Fixed housing of a hollow-shaft motor, dry rooms, 500 a year. z runs from the output face, angles counter-clockwise from the connectors, seen from behind.

- Frame, at z 46.5: six M5 screws from 30° and 4 mm dowels at 45° and 195°, on 110, 5 deep, taking 10 N m.
- Stator: bore 70, z 7–31.85, coils to 35.5, round key 10.8 across at radius 39.3, 0°; sheds 20 W.
- Bearings: 58 outside, 7 wide, from z 11.5 and 25.5.
- Rotor: boss 66 across, to z 10, facing the bearings; sleeve 115/120 to z 36; hub 64.5 across, z 34–39.6.
- Board: 98 across, z 40.9–42.5; tongue to radius 58 and sockets within ±18°; at radius 45.5, M2.5 screws every 90° from 45° and 2.5 mm dowels at 39.5° and 230.5°. Heat pad beneath, 1.2 high.
- Lead bush: 5.4 wide, radius 39.4, 55–73°.
- Cover: 101 across, 1.52 thick; 8 mm ears, M2 at radius 54, 60°, 120°, 240°, 292°.

Stator and rotor must share one axis, and the stator's heat must reach the frame. One piece of 6061-T6 does both. At 500 a year I turn it from bar, with the tube and both bearing seats in one chucking.

- The tube is 69.94 mm outside, which leaves 0.03 mm a side for glue, and its wall over the bearings is 6 mm. The stator stops against a 72 mm shoulder, with an undercut before it so that it seats squarely.
- The bearing seats are 58.03 mm, with room for retaining compound. The 55 mm bore between them gives each outer ring a shoulder.
- A 114 mm lip reaches 1.5 mm into the sleeve and hinders dust without touching.
- The floor is 3.3 mm thick. Milled bays leave four lugs and a narrow ledge that hold the board 1.2 mm above it, for the heat pad.
- The notch is 4.2 mm deep and open to the rear, with a bed for the board's tongue.
- The M5 drill points end 1.7 mm short of the floor's front side.
- The cover's seat is 1.7 mm deep, so only the rim bears on the frame.

The model, in CadQuery:

```python
"""Base."""

from math import asin, cos, degrees, radians, sin, tan
import cadquery as cq

OD = 120
LENGTH = 46.5
RIM = 2
SLEEVE_LENGTH = 34
RUNNING_GAP = 0.5
EDGE = 0.3
LEAD_IN = 0.5
NOTCH_SPAN, NOTCH_DEPTH, NOTCH_ROUND = 36, 4.2, 1
BASE_Z = RIM + SLEEVE_LENGTH + RUNNING_GAP
M5 = (5, 0.8, 5.6)
M2_5 = (2.5, 0.45, 2.8)
M2 = (2, 0.4, 2.3)
DRILL_POINT = 140
RUN_OUT = 2  # pitches of plain hole under a blind thread
MOUNT_PCD, MOUNT_HOLES, MOUNT_THREAD = 110, 6, 6
LOCATOR_D, LOCATOR_DEPTH, LOCATOR_ANGLES = 4, 5.5, (45, 195)  # H7, for the frame's two ISO 2338 dowels, which centre the motor one way round
LOCATOR_DRILL, LOCATOR_RUN_OUT = 3.8, 1
LOCATOR_TIP = LOCATOR_DEPTH + LOCATOR_RUN_OUT + LOCATOR_DRILL / 2 / tan(radians(DRILL_POINT / 2))
SLOTS = 36
STATOR_BORE = 70
SHEET, SHEETS = 0.35, 71  # a sheet more or less evens out the strip's thickness
STACK = SHEET * SHEETS
STACK_Z = 7
KEY_D = 11
KEY_DEPTH = 1.2
STACK_END = STACK_Z + STACK
PHASES = "UVW"
NTC_TOOTH = 5
LEAD_R = 39.4
LEAD_STEP = 6
BUSH_WIDTH = 5.4
BUSH_PLAY = 0.3
GLUE_LINE = 0.03
BEARING_D = 58
BEARING_WIDTH = 7
OUTER_SHOULDER_D = 55
FRONT_BEARING_Z, BEARING_SPACE = 11.5, 7
SEAT_D = BEARING_D + 0.03  # with room for retaining compound
REAR_BEARING_Z = FRONT_BEARING_Z + BEARING_WIDTH + BEARING_SPACE
TUBE_Z = 11
STOP_D, UNDERCUT, UNDERCUT_WIDTH = 72, 0.25, 2
LIP_D, LIP_BORE, LIP_Z, FLOOR_Z = 114, 111, 34.5, 36.4
HUB_ROOM_D, HUB_ROOM_Z = 66, 33.2
BOARD_ROOM_D, LEDGE_D, LUG_D = 99, 96, 84
LUGS, LUG_WIDTH, LUG_CUTTER = 4, 15, 9.525
BOARD_SCREW_R = 45.5
DOWEL_D = 2.5
DOWEL_PRESS = 0.02
DOWEL_OFFSET = 5.5
BED_D, BED_ROUND = 117, 3  # for the board's tongue, behind a lip in the notch's floor
LEAD_SLOT = BUSH_WIDTH + 2 * BUSH_PLAY
BOARD_THICK = 1.6
BOARD_TOP = 42.5
PAD_GAP = 1.2
COVER_D = 101
COVER_SEAT = 1.7
COVER_PLAY = 0.25
EAR_R = 54
EAR_WIDTH = 8
COVER_THREAD = 4.4
EAR_ANGLES = (60, 120, 240, 292)  # uneven: the cover fits neither turned nor inside out
BOARD_Z = BOARD_TOP - BOARD_THICK
FLOOR_END = BOARD_Z - PAD_GAP
COVER_Z = LENGTH - COVER_SEAT
MOUNT_ANGLES = [(k + 0.5) * 360 / MOUNT_HOLES for k in range(MOUNT_HOLES)]
LUG_ANGLES = [(k + 0.5) * 360 / LUGS for k in range(LUGS)]
DOWEL_ANGLES = [LUG_ANGLES[0] - DOWEL_OFFSET, LUG_ANGLES[2] + DOWEL_OFFSET]
TOOTH_ANGLES = [(k + 0.5) * 360 / SLOTS for k in range(SLOTS)]
LEAD_FROM, LEAD_SPAN = TOOTH_ANGLES[NTC_TOOTH], len(PHASES) * LEAD_STEP
KEY_R = STATOR_BORE / 2 - KEY_DEPTH + KEY_D / 2
BAY_R = (LEDGE_D - LUG_CUTTER) / 2
BAY_START = degrees(asin((LUG_WIDTH + LUG_CUTTER) / 2 / BAY_R))
TUBE_D = STATOR_BORE - 2 * GLUE_LINE
BASE_TUBE = [
    (TUBE_D, TUBE_Z, LEAD_IN), (TUBE_D, STACK_END - UNDERCUT_WIDTH), (TUBE_D - 2 * UNDERCUT, STACK_END - UNDERCUT_WIDTH / 2),
    (TUBE_D - 2 * UNDERCUT, STACK_END), (STOP_D, STACK_END, EDGE),
]
BASE_FLOOR = [(STOP_D, FLOOR_Z), (LIP_BORE, FLOOR_Z), (LIP_BORE, LIP_Z)]
BASE_RIM = [(LIP_D, LIP_Z, EDGE), (LIP_D, BASE_Z), (OD, BASE_Z, EDGE), (OD, LENGTH, EDGE)]
BASE_REAR = [
    (COVER_D + 2 * COVER_PLAY, LENGTH, EDGE), (COVER_D + 2 * COVER_PLAY, COVER_Z), (BOARD_ROOM_D, COVER_Z, EDGE), (BOARD_ROOM_D, BOARD_Z),
    (LUG_D, BOARD_Z), (LUG_D, FLOOR_END), (HUB_ROOM_D, FLOOR_END, LEAD_IN), (HUB_ROOM_D, HUB_ROOM_Z),
]
BASE_SEATS = [
    (SEAT_D, HUB_ROOM_Z, LEAD_IN), (SEAT_D, REAR_BEARING_Z), (OUTER_SHOULDER_D, REAR_BEARING_Z),
    (OUTER_SHOULDER_D, FRONT_BEARING_Z + BEARING_WIDTH), (SEAT_D, FRONT_BEARING_Z + BEARING_WIDTH), (SEAT_D, TUBE_Z, LEAD_IN),
]


def polar(r, angle):
    return r * cos(radians(angle)), r * sin(radians(angle))


def chamfered(corners):
    """A closed turned outline as (radius, z) points, with its chamfers cut."""
    points, plain = [], [cq.Vector(c[0] / 2, c[1]) for c in corners]
    for k, corner in enumerate(corners):
        here, beside = plain[k], (plain[k - 1], plain[(k + 1) % len(plain)])
        points += [here + (other - here).normalized() * corner[2] for other in beside] if len(corner) > 2 else [here]
    return [(p.x, p.y) for p in points]


def turned(corners):
    return cq.Workplane("XZ").polyline(chamfered(corners)).close().revolve(360, (0, 0, 0), (0, 1, 0))


def drill_depth(thread, depth):
    """To the tip of the tap drill, for a blind thread of that depth."""
    d, pitch, _ = thread
    return depth + RUN_OUT * pitch + (d - pitch) / 2 / tan(radians(DRILL_POINT / 2))


def blind_thread(thread, depth):
    """What countersink, tap drill and tap take out of a face at z = 0, downward."""
    d, pitch, sink = thread
    return turned([
        (0, 0), (sink, 0), (d, (d - sink) / 2), (d, -depth), (d - pitch, -depth),
        (d - pitch, -depth - RUN_OUT * pitch), (0, -drill_depth(thread, depth)),
    ])


def arc_slot(r, start, span, width, bottom, top):
    """A round-ended slot along an arc, between two heights."""
    inner, outer = r - width / 2, r + width / 2
    middle, end = start + span / 2, start + span
    (x0, y0), (dx0, dy0) = polar(r, start), polar(width / 2, start - 90)
    (x1, y1), (dx1, dy1) = polar(r, end), polar(width / 2, end + 90)
    return (
        cq.Workplane("XY", origin=(0, 0, bottom))
        .moveTo(*polar(outer, start))
        .threePointArc(polar(outer, middle), polar(outer, end))
        .threePointArc((x1 + dx1, y1 + dy1), polar(inner, end))
        .threePointArc(polar(inner, middle), polar(inner, start))
        .threePointArc((x0 + dx0, y0 + dy0), polar(outer, start))
        .close()
        .extrude(top - bottom)
    )


def notch_wall():
    """One radial wall of the notch: its inner end, and the start and end of the round that blends it into the outside."""
    centre_r = OD / 2 - NOTCH_ROUND
    lead = degrees(asin(NOTCH_ROUND / centre_r))
    return [polar(LUG_D / 2, NOTCH_SPAN / 2), polar(centre_r * cos(radians(lead)), NOTCH_SPAN / 2), polar(OD / 2, NOTCH_SPAN / 2 + lead)]


def tongue():
    """The bed in the notch's floor."""
    return (
        cq.Workplane("XY", origin=(0, 0, FLOOR_END))
        .moveTo(*polar(LUG_D / 2, -NOTCH_SPAN / 2))
        .lineTo(*polar(BED_D / 2, -NOTCH_SPAN / 2))
        .threePointArc((BED_D / 2, 0), polar(BED_D / 2, NOTCH_SPAN / 2))
        .lineTo(*polar(LUG_D / 2, NOTCH_SPAN / 2))
        .threePointArc((LUG_D / 2, 0), polar(LUG_D / 2, -NOTCH_SPAN / 2))
        .close()
        .extrude(LENGTH - FLOOR_END)
        .edges("|Z").edges(">X").fillet(BED_ROUND)
    )


def locator_hole():
    """Reamed to its depth, over the drill's own run-out."""
    return turned([
        (0, 0), (LOCATOR_D + 2 * EDGE, 0), (LOCATOR_D, -EDGE), (LOCATOR_D, -LOCATOR_DEPTH), (LOCATOR_DRILL, -LOCATOR_DEPTH),
        (LOCATOR_DRILL, -LOCATOR_DEPTH - LOCATOR_RUN_OUT), (0, -LOCATOR_TIP),
    ])


mount_hole, cover_hole, locator, bed = blind_thread(M5, MOUNT_THREAD), blind_thread(M2, COVER_THREAD), locator_hole(), tongue()
bays = [arc_slot(BAY_R, a + BAY_START, 360 / LUGS - 2 * BAY_START, LUG_CUTTER, FLOOR_END, BOARD_Z) for a in LUG_ANGLES]
lead_slot = arc_slot(LEAD_R, LEAD_FROM, LEAD_SPAN, LEAD_SLOT, FLOOR_Z, BOARD_Z)
base = turned(BASE_TUBE + BASE_FLOOR + BASE_RIM + BASE_REAR + BASE_SEATS)

# Connector notch
inner, start, end = notch_wall()
notch = (
    cq.Workplane("XY", origin=(0, 0, LENGTH - NOTCH_DEPTH))
    .moveTo(inner[0], 0)
    .lineTo(*inner)
    .lineTo(*start)
    .tangentArcPoint(end, relative=False)
    .lineTo(OD, end[1])
    .lineTo(OD, 0)
    .close()
    .extrude(NOTCH_DEPTH)
    .mirror("XZ", union=True)
)
base = base.cut(notch)

# Bed for the board's tongue
base = base.cut(bed)

# Bays that leave four lugs under the board, and the slot for the motor's leads
for bay in bays:
    base = base.cut(bay)
base = base.cut(lead_slot)

# Pockets for the cover's ears
ear = (
    cq.Workplane("XY", origin=(0, 0, COVER_Z))
    .center(EAR_R - EAR_WIDTH / 2, 0)
    .slot2D(2 * EAR_WIDTH + 2 * COVER_PLAY, EAR_WIDTH + 2 * COVER_PLAY)
    .extrude(COVER_SEAT)
)
for a in EAR_ANGLES:
    base = base.cut(ear.rotate((0, 0, 0), (0, 0, 1), a))

# Round keyway for the stator
base = base.cut(
    cq.Workplane("XY", origin=(0, 0, TUBE_Z)).moveTo(KEY_R, 0).circle(KEY_D / 2).extrude(STACK_END - TUBE_Z)
)

# Locating, mounting, cover, board and dowel holes
for a in LOCATOR_ANGLES:
    base = base.cut(locator.translate((*polar(MOUNT_PCD / 2, a), LENGTH)))
for a in MOUNT_ANGLES:
    base = base.cut(mount_hole.translate((*polar(MOUNT_PCD / 2, a), LENGTH)))
for a in EAR_ANGLES:
    base = base.cut(cover_hole.translate((*polar(EAR_R, a), COVER_Z)))
board_plane = cq.Workplane("XY", origin=(0, 0, BOARD_Z))
base = (
    base.copyWorkplane(board_plane)
    .pushPoints([polar(BOARD_SCREW_R, a) for a in LUG_ANGLES])
    .cskHole(M2_5[0], M2_5[2], 90)
)
base = (
    base.copyWorkplane(board_plane)
    .pushPoints([polar(BOARD_SCREW_R, a) for a in DOWEL_ANGLES])
    .cskHole(DOWEL_D - DOWEL_PRESS, DOWEL_D + 2 * EDGE, 90)
)

result = base
```
